Please design the front half of a toy robot's body. Heights are from the floor, x from the mid-plane, y forward from the seam with the rear shell.

- Rear shell: 5 mm sockets, 0.8 mm deep, for 2.3 mm screws at (±21, 214.6), (±29.6, 186.7), (0, 155.5).
- Neck: 11 mm, upright at x = y = 0, top 218. A 5 × 3 × 3 mm rubber pad at 214.5 is squeezed 0.7 mm on its 14.4 mm flange.
- Shoulders: 9 mm journals at (±30.3, 206.4), tipped up 18.5°.
- Pelvis neck: 28.6 × 16 mm, with a 1.7 mm groove at 154.1 in its left and right sides, under a 33.8 × 15 mm flange. A slot 8.2 mm wide at x = 0, open at the top, leaves room for a screw boss. The pelvis's front is recessed to about y 15 for a flap 24 mm wide that reaches down to 137. The legs hang at x ±28.3.
- Motor leads: x ±21.9, y 3.9, height 153.
- Sensor board: face at y 16.6, screws (±13, 194), (±8, 172.2). Jack at 168.8: 6.2 mm body, shoulder y 22.2, 4.6 mm nose. Button at 199.7: 11 mm, flange against y 23.7.
- Chest trim: collar 30.6 × 10.2 mm at 183, round three windows, meeting a 32.8 × 12.4 mm light baffle at y 24.1; 2.4 mm pegs at (±20.5, 185).

A limb may be pulled with 67 N. We need 100,000 a year.

One ABS moulding, drawn forward, can carry all these seats. Walls are 1.6 mm with 1.5° of draft.

Neck, shoulders and motor leads cross at the seam, so each gets half a bore or a notch and is laid in before the body closes. The screw bosses are 4.8 mm wide and enter the rear sockets by 0.8 mm, which lines up the shells.

Ledges 1.4 mm thick fill the pelvis groove, with upright ribs above them. They overlap the pelvis flange by 2.4 mm. With the rear shell's, they make four strips 7.5 mm long. A pull of 67 N on one leg puts about 94 N on the nearer two, or 2.6 MPa of bearing pressure. Bending counts for more: 47 N on each strip, 1.6 mm from the ledge's rib, makes about 31 MPa in the 1.4 mm ledge, and ABS yields near 40 MPa. That leaves little in hand, and it takes the rib as rigid. The rib ends free at the seam, and the notch for the motor lead cuts the ledge outside it along 5.4 of the strip's 7.5 mm, so the stress may be higher. The sum doesn't show that the ledges hold, so a leg of the first mouldings must be pulled with 67 N.

One slot takes the trim's whole collar, so no white plastic is left between the windows. The jack's shoulder meets a seat in its sleeve, which takes the pull on the plug instead of the solder. Four walls round the neck's rubber pad take its drag, and it lies on a narrower rib so that the rubber has room to bulge.

Below the belt the shell is cut back to a flap in front of the pelvis.

The model, in build123d:

```python
"""Torso front."""

import math
from bisect import bisect
from functools import cache
from itertools import accumulate
from build123d import *

WALL = 1.6
DRAFT = 1.5  # degrees, on skins
RIB_DRAFT = 0.6  # degrees, on bosses, ribs and bores
RIB = 1.2
PLAY = 0.2
FRICTION_PAD, PAD_SQUEEZE = (5, 3, 3), 0.7  # the neck's rubber friction pad, and how far it is squeezed
PILOT_D = 1.8
BOSS_D = 4.8
SPIGOT = 0.8  # a boss enters the other half so far
PEG_D = 2.4
NECK_Z = 218
NECK_D = 11
NECK_FOOT = 212.9
NECK_FLANGE = 14.4
NECK_FLANGE_H = 3.2
CHEST_ROWS = [(165, 26.4, 22.6, 20.2), (171, 29, 25.6, 21.5), (182.5, 32.6, 28.4, 23.3), (190, 35.2, 29, 24), (200, 35, 27.8, 23.8),
              (209, 33.4, 24.8, 22),
              (215, 31, 21, 18.8), (219, 27.5, 15, 13.5), (220.7, 22, 8, 7)]
WAIST_ROWS = [(134, 25.7, 17.8, 16), (153, 25.7, 20.6, 18.4), (170, 25.7, 21.2, 18.8)]
BELLY_ROWS = [(159, 9, 21.6), (161, 13, 23.4), (165, 16, 25.2), (169, 18, 26), (177, 18, 26.2)]
FLOOR_Z, BELT_PROUD = 153.2, 1.3
WINDOW_Z = 183
WINDOW_PITCH = 10.2
COLLAR_R = 5.1
BUTTON_Z, BUTTON_D = 199.7, 11
JACK_Z, JACK_D = 168.8, 4.8
JACK_BODY = (6.2, 5.6)
TORSO_SCREWS = [(21, 214.6), (-21, 214.6), (29.6, 186.7), (-29.6, 186.7), (0, 155.5)]
BOARD_T = 1.2
SEAT_Y, SENSOR_Y = 24.1, 15.4  # front of the light baffle, back of the sensor board
SENSOR_SCREWS = [(13, 194), (-13, 194), (8, 172.2), (-8, 172.2)]  # beside the button and beside the jack
SHOULDER, SHOULDER_TILT = (30.3, 0, 206.4), 18.5
HUB_D = 9
WAIST_NECK, LEDGE_Z = (14.3, 8), (FLOOR_Z + 0.2, FLOOR_Z + WALL)  # half width and depth, and the ledge of the torso round it
LEAD_X, LEAD_Y, LEAD_NOTCH = 22.4, 3.9, 3
FRONT = Vector(0, 1, 0)
REAR = Vector(0, -1, 0)
UP = Vector(0, 0, 1)


def tan(degrees):
    return math.tan(math.radians(degrees))


def polar(radius, degrees, centre=(0, 0)):
    return centre[0] + radius * math.cos(math.radians(degrees)), centre[1] + radius * math.sin(math.radians(degrees))


def spot(side, at, h=0.0):
    """The point h over the place on the seam."""
    if side.Z:
        return Vector(*at, 0) + side * h
    return (Vector(at[0], 0, at[1]) if side.Y else Vector(0, *at)) + side * h


def both_ways(half):
    """An outline that is symmetric about a = 0, from its right half."""
    return half + [(-p[0], *p[1:]) for p in half[::-1] if p[0]]


def rectangle(a0, a1, z0, z1, r=0):
    return [(a0, z0, r), (a1, z0, r), (a1, z1, r), (a0, z1, r)]


def outline(corners):
    """A closed wire through (point, corner radius)."""
    ends = []
    for (before, _), (p, r), (after, _) in zip(corners[-1:] + corners, corners, corners[1:] + corners[:1]):
        u, v = (before - p).normalized(), (after - p).normalized()
        half = math.radians(u.get_angle(v)) / 2
        ends.append((p + u * (r / math.tan(half)), p + (u + v).normalized() * (r / math.sin(half) - r),
                     p + v * (r / math.tan(half))) if r else (p, None, p))
    edges = []
    for (a, middle, b), following in zip(ends, ends[1:] + ends[:1]):
        edges += [Edge.make_three_point_arc(a, middle, b)] if middle is not None else []
        edges += [Edge.make_line(b, following[0])] if (b - following[0]).length > 1e-6 else []
    return Wire(edges)


def slab(side, corners, start, end, draft=RIB_DRAFT, grow=0.0, true_at=None):
    """A prism on (a, z, corner radius) that narrows from the height start to the height end. The outline, grown by grow, is true at start or at true_at."""
    plane = Plane(spot(side, (0, 0), start), z_dir=side * math.copysign(1, end - start))
    flat = [(Vector(*tuple(plane.to_local_coords(spot(side, c[:2], start)))[:2]), c[2] if len(c) > 2 else 0) for c in corners]
    if sum(p.cross(q).Z for (p, _), (q, _) in zip(flat, flat[1:] + flat[:1])) < 0:
        flat.reverse()
    grow += 0 if true_at is None else abs(true_at - start) * tan(draft)
    normals = [(q - p).normalized().cross(UP) for (p, _), (q, _) in zip(flat, flat[1:] + flat[:1])]
    flat = [(p + (m + n) * (grow / (1 + m.dot(n))), r and max(r + math.copysign(1, m.cross(n).Z) * grow, 0.4))
            for (p, r), m, n in zip(flat, normals[-1:] + normals, normals)]
    face, way = Face(outline(flat)), UP * abs(end - start)
    return (Solid.extrude_taper(face, way, draft) if draft else Solid.extrude(face, way)).moved(plane.location)


def rib(side, corners, top, root=32):
    """A rib that stands from the wall down to the height top, where its outline is true."""
    return slab(side, corners, root, top, true_at=top)


def post(side, at, d, start, end, draft=RIB_DRAFT):
    """A round boss or hole of diameter d at the height start, which widens toward the height end."""
    plane = Plane(spot(side, at, start), x_dir=spot(side, polar(1, 73)), z_dir=side * math.copysign(1, end - start))
    length = abs(end - start)
    return Solid.make_cone(d / 2, d / 2 + length * tan(draft), length, plane) if draft else Solid.make_cylinder(d / 2, length, plane)


def turned(side, at, profile, toward=None):
    """A body of revolution about the place, from (radius, height, corner radius)."""
    way = toward or spot(side, polar(1, 73))
    face = Face(outline([(spot(side, at, p[1]) + way * p[0], p[2] if len(p) > 2 else 0) for p in profile]))
    return Solid.revolve(face, 360, Axis(spot(side, at), side))


def read(table, column, value):
    """The row of a rising table at that value."""
    k = min(max(bisect(table, value, key=lambda row: row[column]), 1), len(table) - 1)
    a, b = table[k - 1], table[k]
    return [p + (q - p) * (value - a[column]) / (b[column] - a[column]) for p, q in zip(a, b)]


def faired(rows, steps=40):
    """Many rows, on curves that pass through the given ones and never overshoot them."""
    spans = [math.hypot(b[0] - a[0], max(abs(q - p) for p, q in zip(a[1:], b[1:]))) for a, b in zip(rows, rows[1:])]
    rates = [[(q - p) / s for p, q in zip(a, b)] for a, b, s in zip(rows, rows[1:], spans)]
    slopes = [rates[0], *([2 * p * q / (p + q) if p * q > 0 else 0 for p, q in zip(a, b)] for a, b in zip(rates, rates[1:])), rates[-1]]
    return [[(1 + 2 * t) * (1 - t) ** 2 * a + t * (1 - t) ** 2 * s * p + t * t * (3 - 2 * t) * b + t * t * (t - 1) * s * q
             for a, b, p, q in zip(rows[k], rows[k + 1], slopes[k], slopes[k + 1])]
            for k, s in enumerate(spans) for t in (i / steps for i in range(steps))] + [list(rows[-1])]


def stations(table, count):
    """Rows at even steps along the table's outline."""
    run = accumulate((math.hypot(b[0] - a[0], max(abs(q - p) for p, q in zip(a[1:], b[1:]))) for a, b in zip(table, table[1:])), initial=0)
    table = [[s, *row] for s, row in zip(run, table)]
    return [read(table, 0, table[-1][0] * k / (count - 1))[1:] for k in range(count)]


def inset_rows(table, inset):
    """The rows (z, a0, a1, h) that lie inset inside the table's; a negative inset lies outside."""
    z0, z1, sign, out = table[0][0], table[-1][0], math.copysign(1, inset), []
    for row in table:
        z = z0 + inset + (row[0] - z0) * (z1 - z0 - 2 * inset) / (z1 - z0)
        near = [(read(table, 0, min(max(z + inset * math.sin(k / 10), z0), z1)), inset * math.cos(k / 10)) for k in range(-15, 16)]
        out.append([z, *(way * sign * min(sign * (way * r[i] - step) for r, step in near) for i, way in ((1, -1), (2, 1), (3, 1)))])
    return out


def quarter(rim, crest, fullness):
    """Control points (a, h) of a quarter section from the seam to the crest. Fullness 2 is an ellipse, 5 nearly square."""
    k = (8 * 2 ** (-1 / fullness) - 4) / 3
    corner = rim[0] + math.copysign(min((crest[1] - rim[1]) * tan(DRAFT), abs(crest[0] - rim[0]) / 3), crest[0] - rim[0])
    return [rim, (rim[0] + (corner - rim[0]) * k, rim[1] + (crest[1] - rim[1]) * k), (crest[0] + (corner - crest[0]) * k, crest[1]), crest]


def hull(side, rows, fullness, inset=0.0):
    """Half of a smooth body through rows (z, a0, a1, h), with drafted ends. An inset one is the room inside, and reaches past the seam."""
    table = faired(rows)
    table = inset_rows(table, inset) if inset else table
    low, high, base, wires = table[0][0], table[-1][0], -0.3 if inset > 0 else 0, []
    fullness = fullness if isinstance(fullness, tuple) else (fullness, fullness)
    for z, a0, a1, h in stations(table, max(2 * len(rows), 8)):
        lean = tan(DRAFT) * (low + high - 2 * z) / (high - low)
        crest = ((a0 + a1) / 2, h)
        sides = quarter((a0, base), crest, fullness[0]), quarter((a1, base), crest, fullness[1])[::-1]
        wires.append(Wire([Edge.make_bezier(*(spot(side, (a, z + lean * v), v) for a, v in points)) for points in sides]))
    skin = Shell.make_loft(wires)
    rails = [e for e in skin.edges() if all(abs((e @ t).dot(side) - base) < 1e-4 for t in (0, 0.5, 1))]
    chords = [Edge.make_line(w @ 0, w @ 1) for w in (wires[0], wires[-1])]
    caps = [Face(Wire([*w.edges(), chord])) for w, chord in zip((wires[0], wires[-1]), chords)]
    return Solid(Shell([*skin.faces(), *caps, Face(Wire([*rails, *chords]))])).fix()


def centred(rows, side):
    """Rows (z, half width, front, rear) of a front or rear half, as a hull takes them."""
    return [(r[0], -r[1], r[1], r[2 if side == FRONT else -1]) for r in rows]


def screw_bosses(side, places, reach, tip=-SPIGOT):
    return [post(side, at, BOSS_D, tip, reach) for at in places]


def pilots(side, places, depths, tip=-SPIGOT):
    """Pilot holes with a lead-in, cored down to the given heights."""
    r = PILOT_D / 2
    return [turned(side, at, [(0, tip - 1), (r + 0.3, tip - 1), (r + 0.3, tip), (r, tip + 0.4), (r - (depth - tip) * tan(0.55), depth), (0, depth)])
            for at, depth in zip(places, depths)]


def spigots(side, places):
    """The ends of the bosses, past the seam."""
    return [post(side, at, BOSS_D, -SPIGOT, 0) for at in places]


def pin_bore(side, at, d, start, end):
    """A blind bore for a pin or peg: a lead-in, and a straight seat of 2.6 at most."""
    way, r = math.copysign(1, end - start), d / 2
    taper = [(r + 0.08, start + 0.3 * way), (r, end - 2.6 * way)] if abs(end - start) > 3 else [(r, start + 0.3 * way)]
    return turned(side, at, [(0, start - way), (r + 0.3, start - way), (r + 0.3, start), *taper, (r, end), (0, end)])


def depth_at(body, side, at):
    """How high a body's skin stands over the place."""
    return max(p.dot(side) for p, _ in body.find_intersection_points(Axis(spot(side, at), side)))


def peg_holes(skin, side, places):
    return [post(side, at, PEG_D + PLAY, depth_at(skin, side, at) - 4, depth_at(skin, side, at) + 3, 0) for at in places]


def one(*shapes):
    return shapes[0].fuse(*shapes[1:]).solid()


SWING_AXIS = Vector(math.cos(math.radians(SHOULDER_TILT)), 0, math.sin(math.radians(SHOULDER_TILT)))


def by_shoulder(hand, along, above):
    """A place on the torso's seam, measured along the swing axis and square to it. hand is 1 on the right and -1 on the left."""
    return hand * (SHOULDER[0] + along * SWING_AXIS.X - above * SWING_AXIS.Z), SHOULDER[2] + along * SWING_AXIS.Z + above * SWING_AXIS.X


@cache
def chest_hull(side, inset=0.0):
    return hull(side, centred(CHEST_ROWS, side), 2.5 if side == FRONT else 2.8, inset)


@cache
def waist_hull(side, inset=0.0):
    return hull(side, centred(WAIST_ROWS, side), 2.4, inset)


@cache
def torso_form(side, inset=0.0):
    """Chest and waist, with the flats for the shoulders and the scoop for the neck."""
    flats = [slab(side, [by_shoulder(hand, along, above) for along, above in ((-0.15, -24), (14, -24), (14, 22), (-0.15, 22))], 32, -2, 1, inset, 0)
             for hand in (1, -1)]
    scoop = Solid.make_loft([Wire.make_polygon([spot(side, p, h)
                                                for p in both_ways([(half + 0.5 * inset, z - inset), (half + 11 + 0.5 * inset, z + 10 - inset)])])
                             for h, half, z in ((-2, 8.3, NECK_Z + 0.03), (11, 8.5, NECK_Z - 0.17), (32, 8.9, NECK_Z - 9))], ruled=True)
    belly = [hull(side, centred(BELLY_ROWS, REAR), 3, inset)] if side == FRONT else []
    return one(chest_hull(side, inset).cut(*flats, scoop), waist_hull(side, inset), *belly)


def hem(side):
    """What is cut away under the belt, which leaves the apron flap."""
    flap = [(12, FLOOR_Z, 0), (12, 142, 1), (7.3, 137.2, 1)] if side == FRONT else [(15.6, FLOOR_Z, 0), (9, 142.5, 1)]
    return slab(side, both_ways([(32, 128), (32, FLOOR_Z), *flap]), -1, 30, true_at=0)


def torso_notches(side):
    """The bores on the seam for the neck and the shoulder hubs, and in front the notches for the motors' leads."""
    hubs = [Solid.make_cylinder((HUB_D + PLAY) / 2, 4,
                                Plane(spot(side, by_shoulder(hand, -2.6, 0)), x_dir=-side, z_dir=(hand * SWING_AXIS.X, 0, SWING_AXIS.Z)))
                                for hand in (1, -1)]
    leads = [slab(side, rectangle(x - LEAD_NOTCH / 2, x + LEAD_NOTCH / 2, FLOOR_Z - 1, FLOOR_Z + 3), -2, LEAD_Y + LEAD_NOTCH / 2, 3, true_at=LEAD_Y)
             for x in (LEAD_X - 0.5, 0.5 - LEAD_X) if side == FRONT]
    return [Solid.make_cylinder((NECK_D + PLAY) / 2, 5, Plane((0, 0, NECK_Z - 3), x_dir=-side, z_dir=UP)), *hubs, *leads, hem(side)]


def torso_floor(side):
    """Ledges that take the neck of the pelvis, each stiffened by an upright rib"""
    half, depth = WAIST_NECK
    ledges = [rib(side, rectangle(hand * x0, hand * 30, *LEDGE_Z), h) for hand in (1, -1) for x0, h in ((half + 0.2, -1), (9.5, depth + 0.1))]
    return ledges + [rib(side, rectangle(hand * (half + 3), hand * (half + 3 + RIB), FLOOR_Z + 1, 159.4), -1) for hand in (1, -1)]


def belt(side):
    top = [(30, 161.7), (22, 161.4, 8), (12, 156.6, 20), (0, 156)] if side == FRONT else [(30, 161.7), (22, 161.4, 8), (13, 157.7, 10)]
    under = [(18, FLOOR_Z + 0.3, 10)] if side == FRONT else [(17, 140), (17, FLOOR_Z + 0.8)]  # it rises over the thighs
    return waist_hull(side, -BELT_PROUD) & slab(side, both_ways([*under, (23.5, FLOOR_Z + 2.2, 10), (30, FLOOR_Z + 2.4), *top]), 0, 30, 1)


BAND_PEGS = [(20.5, 185), (-20.5, 185)]
SENSOR_FACE = SENSOR_Y + BOARD_T
NECK_PAD_Z = NECK_FOOT + NECK_FLANGE_H / 2


def pad_seat(flange):
    return flange / 2 + FRICTION_PAD[2] - PAD_SQUEEZE


def pad_pocket(side, place, flange):
    """Four walls that take a friction pad's drag, and the rib that it lies on. Beside the rib the rubber has room to bulge.
    place(u, v) gives the place on the seam that lies u along the rubbing and v toward the shell from the pad's middle"""
    length, width, top = FRICTION_PAD[0] / 2 + 0.1, FRICTION_PAD[1] / 2 + 0.1, flange / 2 + 0.4
    corners = lambda u, v0, v1: [place(*p[:2]) for p in rectangle(-u, u, v0, v1)]
    walls = rib(side, corners(length + RIB, -width - RIB, width + 2), top) - slab(side, corners(length, -width, width), top - 1, 33, true_at=top)
    return [walls, rib(side, corners(length - RIB, -width - 0.5, width + 1), pad_seat(flange))]


def round_windows(radius):
    """The outline of a slot that runs round all three windows."""
    return rectangle(-WINDOW_PITCH - radius, WINDOW_PITCH + radius, WINDOW_Z - radius, WINDOW_Z + radius, radius - 0.1)


with BuildPart() as part:
    add(torso_form(FRONT))
    add(belt(FRONT))
    add(chest_hull(FRONT, -0.6) & post(FRONT, (0, BUTTON_Z), BUTTON_D + 2.6, 20, 32, 0))  # bezel
    with BuildPart(mode=Mode.SUBTRACT):
        add(torso_form(FRONT, WALL))
        add(screw_bosses(FRONT, TORSO_SCREWS, 32), mode=Mode.SUBTRACT)
        add(torso_floor(FRONT), mode=Mode.SUBTRACT)
        # Seat of the baffle, guide of the button, sleeve of the jack, posts of the sensor board, pocket of the neck's pad
        add(rib(FRONT, round_windows(COLLAR_R + 1.4), SEAT_Y), mode=Mode.SUBTRACT)
        add(post(FRONT, (0, BUTTON_Z), BUTTON_D + 2.8, SEAT_Y - 0.4, 32), mode=Mode.SUBTRACT)
        add(post(FRONT, (0, JACK_Z), JACK_BODY[0] + 2.6, SENSOR_FACE + JACK_BODY[1] - 2, 32), mode=Mode.SUBTRACT)
        add(screw_bosses(FRONT, SENSOR_SCREWS, 32, SENSOR_FACE), mode=Mode.SUBTRACT)
        add(pad_pocket(FRONT, lambda u, v: (u, NECK_PAD_Z + v), NECK_FLANGE), mode=Mode.SUBTRACT)
    add(torso_notches(FRONT), mode=Mode.SUBTRACT)
    add(spigots(FRONT, TORSO_SCREWS))
    add(pilots(FRONT, TORSO_SCREWS, (13, 13, 13, 13, 17)), mode=Mode.SUBTRACT)
    add(pilots(FRONT, SENSOR_SCREWS, (25, 25, 24, 24), SENSOR_FACE), mode=Mode.SUBTRACT)
    add([slab(FRONT, round_windows(COLLAR_R + PLAY / 2), 32, SEAT_Y - 1, true_at=SEAT_Y),
         slab(FRONT, round_windows(COLLAR_R + 1.25), SEAT_Y - 2, SEAT_Y, true_at=SEAT_Y)], mode=Mode.SUBTRACT)
    add([post(FRONT, (0, BUTTON_Z), BUTTON_D + PLAY, 32, 20), post(FRONT, (0, JACK_Z), JACK_D - 0.1, 32, 20)], mode=Mode.SUBTRACT)
    # The jack's shoulder bears on this seat when its plug is pulled
    add(pin_bore(FRONT, (0, JACK_Z), JACK_BODY[0] + PLAY, SENSOR_FACE + JACK_BODY[1] - 2, SENSOR_FACE + JACK_BODY[1] + 0.05), mode=Mode.SUBTRACT)
    add(peg_holes(chest_hull(FRONT), FRONT, BAND_PEGS), mode=Mode.SUBTRACT)

result = part.part
```
